A wheelchair's footplate folds up about a fore-and-aft pin, which is fixed at its rear end only.

1. Datum: a point on the pin's axis; x forward, in mm.
2. A steel bracket, 10 mm thick, lies flat against the pin's side from about x −26 to x 6. The pin is fixed to it for good.
3. The footplate has a 16.4 mm bore and fills x 6 to 134. A spring washer ahead of it works at 1.4 mm height.
4. A cap closes the front. It bears on the pin's end with a 4.2 mm floor and has a 6.6 mm hole for an M6 × 16 screw.
5. A standing user gives 500 N down at x 70. The footplate's stop adds 1,920 N sideways at x 20.
6. Folding is by hand, in dry use.
7. 20 a year are needed.

The pin is a cantilever from the bracket's edge at x 6. The downward load bends it with 500 N × 64 mm = 32 N m and the sideways load with 1,920 N × 14 mm = 27 N m, together 42 N m. A 16 mm bar then sees 104 MPa. S355 carries that with a factor of about three. It can also be welded to the bracket, which free-cutting steel doesn't take well.

Bright bar already has the running diameter, so the lathe only faces it, breaks the edges by 0.5 mm and taps one end. With 0.4 mm of play the footplate turns freely.

The length is 165.4 mm. The rear end goes 30 mm behind the datum, past the bracket's edge, so the weld can use the whole contact. The front end stops 1.4 mm beyond the footplate, so the cap tightens on steel and the spring washer keeps its working height. The M6 thread is 14 mm deep for 11.8 mm of screw.

The part in CadQuery (millimetres):

```python
"""Foot pin. It stands on its rear end: z = 0 is the brief's x = -30, and z points forward to the tapped end."""

import cadquery as cq

PITCH = {3: 0.5, 4: 0.7, 5: 0.8, 6: 1, 8: 1.25, 12: 1.75}
PIN_D = 16
PIN_REAR = -30
PLATE_REAR = 6
FOOTPLATE_L = 128
WAVE_GAP = 1.4
PIN_FRONT = PLATE_REAR + FOOTPLATE_L + WAVE_GAP

# diameter, length, chamfer, thread, its depth
d, length, lead, thread, depth = PIN_D, PIN_FRONT - PIN_REAR, 0.5, 6, 14

result = (
    cq.Workplane("XY")
    .circle(d / 2)
    .extrude(length)
    .edges("%CIRCLE")
    .chamfer(lead)
    .faces(">Z")
    .workplane(origin=(0, 0, 0))
    .hole(thread, depth)
    # the tap drill goes three pitches deeper
    .faces(">Z")
    .workplane(origin=(0, 0, 0))
    .hole(thread - PITCH[thread], depth + 3 * PITCH[thread])
)
```
